- Lowest deck of a small quadcopter. It clamps four arms from below and carries the nose.
- Datum: craft centre, nose toward -y.
- The arms lie on its upper face, each held by two M3 screws from below, at (±26, ±19) and (±14, ±28).
- Two 5 mm posts stand on it at (±13, -64), each with an M3 screw from below.
- Four M3 screws at (±15.25, ±15.25) have their heads above this deck. A 2 mm key must reach them from below.
- A bumper wraps the nose with a pocket 32.4 mm wide that ends at y = -67.4; leave 0.2 mm of play all round.
- The upper face is 5.5 mm over the ground. Screw heads are 1.65 mm high and must not touch.
- Leave a floor behind the camera, about y = -25 to -48, for a radio receiver.
- Each arm brings a moment of 1.5 N m at full thrust.
- Dry outdoor use; 150 a year.

Ground clearance limits the thickness. Of the 5.5 mm, the screw heads take 1.65, so a 2.5 mm plate leaves 1.35 mm under them.

I rout it from phenolic laminate: a flat outline needs no tooling, and the sheet is cheap and insulates beneath the electronics. It is less stiff than carbon.

The waist widens round the arm screws, where the clamping is done, and ends just behind the rear root screws. Forward of them it narrows to a 32 mm nose. All fourteen screw holes are 3.2 mm, including the four that only let a key through to the screws above.

Two diamond windows lighten the nose deck, and there is an 11 mm hole at the centre. The receiver can be taped across the front bay.

The weak spot is at the nose posts: about 1.4 mm of laminate is left outside each hole, so the bumper has to take the knock first.

The part in CadQuery (millimetres):

```python
"""Bottom plate. Lies under the arms and runs forward to carry the front posts; the bay behind the camera is left for the pilot's own receiver."""

import cadquery as cq

CORNERS = [(-1, -1), (1, -1), (1, 1), (-1, 1)]  # front right, front left, rear left, rear right
SIDES = (-1, 1)
BOTTOM_T = 2.5
M3_CLEAR = 3.2
NOSE_POST = (13, -64)
ROOT_POST = (14, 28)
ARM_SCREW = (26, 19)
STACK = 30.5
WAIST = [(21, 7, 10), (29, 13.5, 4), (31.5, 20.5, 4)]  # one quarter, round the arm screws
CLAMP_END = [(18, 32.5, 4), (11, 33.5, 4), (6, 27, 6)]
NOSE_DECK = [(18.5, 32, 8), (15, 42, 12), (16, 56, 20), (16, 67.2, 3.2), (5, 67.2, 2), (3, 66, 2)]
CENTRE_HOLE = 11
DECK_WINDOW, NOSE_WINDOWS = (12, 14), (-38, -54)
WINDOW_R = 1  # corners of all windows


def pair(x, y):
    return [(side * x, y) for side in SIDES]


def four(x, y):
    return [(sx * x, sy * y) for sx, sy in CORNERS]


def across_x(corners):
    """The other half of an outline that is symmetric about the x axis."""
    return [(x, -y, r) for x, y, r in reversed(corners)]


def across_y(corners):
    """The other half of an outline that is symmetric about the y axis."""
    return [(-x, y, r) for x, y, r in reversed(corners)]


def outline(corners):
    """A closed wire from corners (x, y, radius), ready to extrude."""
    wire = cq.Wire.makePolygon([cq.Vector(x, y, 0) for x, y, _ in corners], close=True)
    for x, y, radius in corners:
        if radius:
            corner = cq.Vector(x, y, 0)
            vertex = min(wire.Vertices(), key=lambda v: (v.Center() - corner).Length)
            wire = wire.fillet2D(radius, [vertex])
    return cq.Workplane("XY").add(wire).toPending()


def diamond(width, length):
    return outline([(width / 2, 0, WINDOW_R), (0, length / 2, WINDOW_R), (-width / 2, 0, WINDOW_R), (0, -length / 2, WINDOW_R)])


STACK_HOLES = four(STACK / 2, STACK / 2)
NOSE_POSTS = pair(*NOSE_POST)


def deck_outline(front, rear):
    half = across_x(WAIST + front) + WAIST + rear
    return outline(half + across_y(half))


plate = deck_outline(NOSE_DECK, CLAMP_END).extrude(BOTTOM_T)
window = diamond(*DECK_WINDOW).extrude(BOTTOM_T)
for y in NOSE_WINDOWS:
    plate = plate.cut(window.translate((0, y, 0)))

result = (
    plate.faces(">Z")
    .workplane(origin=(0, 0, BOTTOM_T))
    .hole(CENTRE_HOLE)
    .faces(">Z")
    .workplane(origin=(0, 0, BOTTOM_T))
    .pushPoints(NOSE_POSTS + four(*ROOT_POST) + four(*ARM_SCREW) + STACK_HOLES)  # the last four let a key reach the stack screws
    .hole(M3_CLEAR)
)
```
